- The shield closes a servo motor's stator housing, carries the rear bearing and surrounds the encoder. Datum: motor mounting face z = 0, shaft toward +z, y up.
- Housing, z = -144.5: bore 87, 8 deep; M4 threads at (±41, ±25.5); 3 mm dowel at (23, -42).
- Bearing 35 x 11, rear face at z = -152, 240 N radial; it floats against a wave washer 1.7 high.
- Two connectors on a face at y = 46, centred at x = ±16, z = -162: flange 25 square, pilot 19, M2.5 screws 19.8 apart.
- Encoder 37 diameter, z = -160 to -190; its support takes M3 screws at x = ±29, z = -164.
- Board headers pass at radius 29: 20 x 7 at 225 degrees, 7 x 5 at 270.
- Cover, z = -191: spigot 79, four M4 screws at radius 43.7, on the diagonals.
- An M4 earth terminal inside; IP65; 5,000 a year.

Bearing seat, encoder room and connector face all belong in one piece, because each extra joint would need a seal. Die casting in A380 forms the hollow drum, bosses and header window at once; a slide cores the two connector holes.

A wall 4.5 mm thick carries the bearing hub, which is 43 mm outside. The bearing bore has a groove for an O-ring, so that the floating ring does not creep. An arc-shaped window, 12 mm wide, lets both headers through.

The room behind the wall is 76.6 mm across, which leaves space round the encoder for lead loops. Two bosses stand at the support's height and a third takes the earth screw.

The spigot's O-ring groove leaves 1.65 mm for a 2 mm cord, a squeeze of 17.5 %. The connector face is milled flat and left unpainted, as is the earth boss, so that both make electrical contact.

The model, in CadQuery:

```python
"""Rear shield."""

import math
import cadquery as cq

FLANGE = 98
FLANGE_T = 9
CAST_STOCK = 0.5
BODY_END = -144.5
BODY_DRAFT = 0.5
CROWN, CROWN_R = 48.6, 260  # the four crowned sides, at the flange
CHANNEL_AT, CHANNEL_R, LOBE_R = 59.5, 10.3, 2.2  # the corner channels, at the flange
TIE_X = 41
TIE_Y = 25.5
TIE_HOLE = 4.5
DOWEL_AT = (23, -42)
DOWEL_HOLE, DOWEL_OUT = 3.1, 3  # in the shield
JOINT_D, JOINT_L, JOINT_PLAY = 87, 7, 0.08  # the shield's spigot, H8/f7
REAR_BEARING = (15, 21.4, 35, 11)  # 6202
REAR_BEARING_Z = -152
REAR_HUB_D = 43
REAR_HUB_END = -140
WAVE_ROOM = 1.7
CREEP_GROOVE_D = 37.5
CREEP_GROOVE_W = 2
CREEP_Z = -146.5
COLLAR_END, SHIELD_END = -149.5, -191
DRUM_D, DRUM_DRAFT = 85.4, 0.6
RIB_AT, RIB_R, RIB_FILLET = 43.7, 4.4, 1.5
PAD_W, PAD_TOP, PAD_END = 59, 46, -177
COVER_THREAD, COVER_THREAD_DEPTH = 4, 10
REAR_WALL, CAVITY_D, SPIGOT_BORE = -148.5, 76.6, 79
SHOULDER_END, SHOULDER_BORE = -156, 28.5
WINDOW_W, WINDOW_R, WINDOW_FROM, WINDOW_TO = 12, 29, 208, 272  # for the two headers
POCKET_D, POCKET_DEPTH = 4.6, 5  # cored into the thick corners under the pad
SUPPORT_X, SUPPORT_Z, SUPPORT_BOSS = 29, -164, 8  # bosses for the torque support
EARTH_AT = (-28, 14)
EARTH_Z = -156
EARTH_BOSS = 9
RING_GROOVE_W = 2.65
RING_GROOVE_DEPTH = 1.65
RING_LEAD = 0.7
COVER_JOINT_D = 79
COVER_JOINT_L = 6
CONNECTOR_X, CONNECTOR_Z = 16, -162
BASE_PITCH = 19.8
BASE_THREAD = 2.5
PILOT_D = 19
BASE_THREAD_DEPTH = 5
PAD_HOLE_DEPTH = 18
PAD_RING_D = 23
PAD_RING_DEPTH = 1.15
DIAGONALS = (45, 135, 225, 315)
TIES = [(sx * TIE_X, sy * TIE_Y) for sx in (1, -1) for sy in (1, -1)]
POCKETS = [(side * TIE_Y, TIE_X) for side in (1, -1)]
BASE_HOLES = [(sx * BASE_PITCH / 2, sy * BASE_PITCH / 2) for sx in (1, -1) for sy in (1, -1)]


def polar(radius, angle):
    return radius * math.cos(math.radians(angle)), radius * math.sin(math.radians(angle))


def lean(length, angle):
    return abs(length) * math.tan(math.radians(angle))


def outline(points):
    """A closed sketch through (u, v) or (u, v, corner radius); on the XZ plane it is a half section to revolve."""
    sketch = cq.Sketch().polygon([p[:2] for p in (*points, points[0])])
    for u, v, radius in (p for p in points if len(p) == 3):
        sketch.reset().vertices(cq.selectors.NearestToPointSelector((u, v, 0))).fillet(radius)
    return sketch.reset()


def tapped(size, pitch, depth):
    """Half section of a blind tapped hole from z = 0 down: countersink, thread, core hole and drill point."""
    r, core, end = size / 2, (size - pitch) / 2, -depth - 2 * pitch
    return outline([(0, 0), (r + 0.2, 0), (r, -0.2), (r, -depth), (core, -depth), (core, end), (0, end - lean(core, 20))])


def revolved(sketch):
    return cq.Workplane("XZ").placeSketch(sketch).revolve(360, (0, 0, 0), (0, 1, 0)).val()


def rearward(section, z, to, draft):
    """A section that is symmetric in x, drawn out from z to z = to with draft."""
    return (
        cq.Workplane("XY", origin=(0, 0, z))
        .placeSketch(section)
        .extrude(z - to, taper=draft)
        .rotate((0, 0, z), (0, 1, z), 180)
    )


RIBS = [polar(RIB_AT, a) for a in DIAGONALS]
PITCH = {2.5: 0.45, 3: 0.5, 4: 0.7}


def body_section(z):
    """Four crowned sides and four corner channels; the draft takes it in toward the rear."""
    less = lean(z + FLANGE_T, BODY_DRAFT)
    section = cq.Sketch().rect(2 * FLANGE, 2 * FLANGE)
    for angle in (0, 90, 180, 270):
        x, y = polar(CROWN - CROWN_R, angle)
        side = cq.Location((x, y, 0), (0, 0, 1), angle + 180)
        section.push([side]).circle(CROWN_R - less, mode="i").reset()
    section.parray(CHANNEL_AT, 45, 360, 4).circle(CHANNEL_R + less, mode="s")
    return section.reset().vertices().fillet(LOBE_R - less).reset()


def drum_section():
    """The shield's drum with its four screw ribs; the cover's rim has the same outline."""
    r = DRUM_D / 2
    half = math.degrees(math.acos((r**2 + RIB_AT**2 - RIB_R**2) / (2 * r * RIB_AT)))  # where a rib meets the drum
    section = cq.Sketch()
    for a in DIAGONALS:
        section.arc(polar(r, a - half), polar(RIB_AT + RIB_R, a), polar(r, a + half))
        section.arc(polar(r, a + half), polar(r, a + 45), polar(r, a + 90 - half))
    return section.assemble().reset().vertices().fillet(RIB_FILLET).reset()


def window_section(z, less=0):
    """The curved slot for the headers, as a wire."""
    half = WINDOW_W / 2 - less
    inner, outer, middle = WINDOW_R - half, WINDOW_R + half, (WINDOW_FROM + WINDOW_TO) / 2
    (x0, y0), (dx0, dy0) = polar(WINDOW_R, WINDOW_FROM), polar(half, WINDOW_FROM - 90)
    (x1, y1), (dx1, dy1) = polar(WINDOW_R, WINDOW_TO), polar(half, WINDOW_TO + 90)
    return (
        cq.Workplane("XY", origin=(0, 0, z))
        .moveTo(*polar(outer, WINDOW_FROM))
        .threePointArc(polar(outer, middle), polar(outer, WINDOW_TO))
        .threePointArc((x1 + dx1, y1 + dy1), polar(inner, WINDOW_TO))
        .threePointArc(polar(inner, middle), polar(inner, WINDOW_FROM))
        .threePointArc((x0 + dx0, y0 + dy0), polar(outer, WINDOW_FROM))
        .close()
        .val()
    )


ON_PAD = [cq.Plane((side * CONNECTOR_X, PAD_TOP, CONNECTOR_Z), xDir=(0, 0, 1), normal=(0, 1, 0)) for side in (-1, 1)]


def pad_core():
    """The cored lead of a connector's hole, with z = 0 on the pad."""
    return revolved(outline([(0, -PAD_HOLE_DEPTH), (PILOT_D / 2 - 1.2, -PAD_HOLE_DEPTH), (PILOT_D / 2 - 0.3, 2), (0, 2)]))


def shield_casting():
    """The rear shield as it leaves the die, with its machining stock."""
    face, end = BODY_END + CAST_STOCK, SHIELD_END - CAST_STOCK
    nose, cavity, hub, bearing = BODY_END + JOINT_L, CAVITY_D / 2, REAR_HUB_D / 2, REAR_BEARING[2] / 2
    wave_seat = REAR_BEARING_Z - WAVE_ROOM
    pad_h = PAD_TOP - RIBS[0][1] + 1
    pad = cq.Sketch().push([(0, PAD_TOP + 0.8 - pad_h / 2)]).rect(PAD_W, pad_h).reset()
    casting = (
        rearward(body_section(face), face, COLLAR_END, 1)
        .union(rearward(drum_section(), COLLAR_END, end, DRUM_DRAFT))
        .union(rearward(pad, face, PAD_END, DRUM_DRAFT))
    )
    # spigot and bearing hub toward the stator
    casting = casting.union(revolved(outline([
        (0, face - 1), (0, REAR_HUB_END), (hub - 0.3, REAR_HUB_END), (hub, face, 1), (SPIGOT_BORE / 2, face, 1), (SPIGOT_BORE / 2 + 0.4, nose),
        (JOINT_D / 2 + 0.3, nose), (JOINT_D / 2 + 0.5, face), (JOINT_D / 2, face - 1)])))
    # the encoder's room, and the bosses that stand in it
    casting = casting.cut(revolved(outline([
        (0, end), (0, SHOULDER_END), (hub - 0.5, SHOULDER_END, 1), (hub, REAR_WALL, 1), (cavity, REAR_WALL, 1.5),
        (COVER_JOINT_D / 2 - 0.3, end)])))
    for x in (SUPPORT_X, -SUPPORT_X):
        casting = casting.union(cq.Solid.makeCone(
            SUPPORT_BOSS / 2, SUPPORT_BOSS / 2 + 0.6, REAR_WALL - SUPPORT_Z + 1.5, cq.Vector(x, 0, SUPPORT_Z - CAST_STOCK)))
    casting = casting.union(cq.Solid.makeCone(
        EARTH_BOSS / 2, EARTH_BOSS / 2 + 0.4, REAR_WALL - EARTH_Z + 1.5, cq.Vector(*EARTH_AT, EARTH_Z - CAST_STOCK)))
    casting = casting.cut(revolved(outline([
        (0, REAR_HUB_END), (bearing - 0.3, REAR_HUB_END), (bearing - 0.8, wave_seat + CAST_STOCK),
        (SHOULDER_BORE / 2 - 0.4, wave_seat + CAST_STOCK), (SHOULDER_BORE / 2 - 0.6, SHOULDER_END), (0, SHOULDER_END)])))
    casting = casting.cut(cq.Solid.makeLoft(
        [window_section(REAR_WALL), window_section(face, lean(face - REAR_WALL, 4))], True))
    for plane in ON_PAD:
        casting = casting.cut(pad_core().moved(cq.Location(plane)))
    depth = POCKET_DEPTH + CAST_STOCK
    for x, y in POCKETS:
        casting = casting.cut(cq.Solid.makeCone(POCKET_D / 2 - 0.4, POCKET_D / 2, depth, cq.Vector(x, y, face - depth)))
    return casting


SHIELD_GROOVE_Z = BODY_END + 3.5
SHIELD_SPIGOT_R = (JOINT_D - JOINT_PLAY) / 2
SHIELD_SPIGOT = [(SHIELD_SPIGOT_R - 0.5, BODY_END + JOINT_L), (SHIELD_SPIGOT_R, BODY_END + JOINT_L - 1), (SHIELD_SPIGOT_R, BODY_END)]
REAR_BEARING_BORE = [(REAR_BEARING[2] / 2 + 0.51, REAR_HUB_END), (REAR_BEARING[2] / 2 + 0.01, REAR_HUB_END - 0.5),
                     (REAR_BEARING[2] / 2 + 0.01, REAR_BEARING_Z - WAVE_ROOM), (SHOULDER_BORE / 2, REAR_BEARING_Z - WAVE_ROOM),
                     (SHOULDER_BORE / 2, SHOULDER_END)]
COVER_SEAT = [(COVER_JOINT_D / 2 + RING_LEAD, SHIELD_END), (COVER_JOINT_D / 2, SHIELD_END + 1.6), (COVER_JOINT_D / 2, SHIELD_END + COVER_JOINT_L + 1)]


def groove(d, z):
    """Half section of the groove for a large O-ring, in a spigot of diameter d."""
    r, half = d / 2, RING_GROOVE_W / 2
    return outline([(r - RING_GROOVE_DEPTH, z - half), (r + 1, z - half), (r + 1, z + half), (r - RING_GROOVE_DEPTH, z + half)])


SHIELD_BOSSES = [((SUPPORT_X, 0), SUPPORT_Z, 3, 7.5), ((-SUPPORT_X, 0), SUPPORT_Z, 3, 7.5), (EARTH_AT, EARTH_Z, 4, 7.5)]

shield = (
    shield_casting()
    .cut(revolved(outline([*SHIELD_SPIGOT, (FLANGE, BODY_END), (FLANGE, BODY_END + JOINT_L)])))
    .cut(revolved(groove(JOINT_D, SHIELD_GROOVE_Z)))
    .cut(revolved(outline([(0, REAR_HUB_END), *REAR_BEARING_BORE, (0, SHOULDER_END)])))
    .cut(cq.Workplane("XY", origin=(0, 0, CREEP_Z)).cylinder(CREEP_GROOVE_W, CREEP_GROOVE_D / 2))
    .cut(revolved(outline([(0, SHIELD_END - 1), (FLANGE, SHIELD_END - 1), (FLANGE, SHIELD_END), *COVER_SEAT, (0, COVER_SEAT[-1][1])])))
)

# the connector pad
shield = shield.cut(cq.Workplane("XY", origin=(0, PAD_TOP, CONNECTOR_Z)).box(FLANGE, 5, 40, centered=(True, False, True)))
base_hole = revolved(tapped(BASE_THREAD, PITCH[2.5], BASE_THREAD_DEPTH))
for plane in ON_PAD:
    shield = shield.cut(cq.Workplane(plane).circle(PILOT_D / 2).extrude(-PAD_HOLE_DEPTH))
    shield = shield.cut(cq.Workplane(plane).circle(PAD_RING_D / 2).extrude(-PAD_RING_DEPTH))
    for x, y in BASE_HOLES:
        shield = shield.cut(base_hole.moved(cq.Location(plane) * cq.Location((x, y, 0))))

joint_face = (0, 0, BODY_END)
shield = shield.cut(cq.Workplane("XY", origin=joint_face).pushPoints(TIES).circle(TIE_HOLE / 2).extrude(COLLAR_END - BODY_END))
shield = shield.cut(cq.Workplane("XY", origin=joint_face).pushPoints([DOWEL_AT]).circle(DOWEL_HOLE / 2).extrude(-DOWEL_OUT))

cover_hole = revolved(tapped(COVER_THREAD, PITCH[4], COVER_THREAD_DEPTH))
for x, y in RIBS:
    shield = shield.cut(cover_hole.moved(cq.Location((x, y, SHIELD_END), (1, 0, 0), 180)))
for (x, y), z, size, depth in SHIELD_BOSSES:
    shield = shield.cut(cq.Workplane("XY", origin=(x, y, z)).circle(5).extrude(-1))
    shield = shield.cut(revolved(tapped(size, PITCH[size], depth)).moved(cq.Location((x, y, z), (1, 0, 0), 180)))

result = shield
```
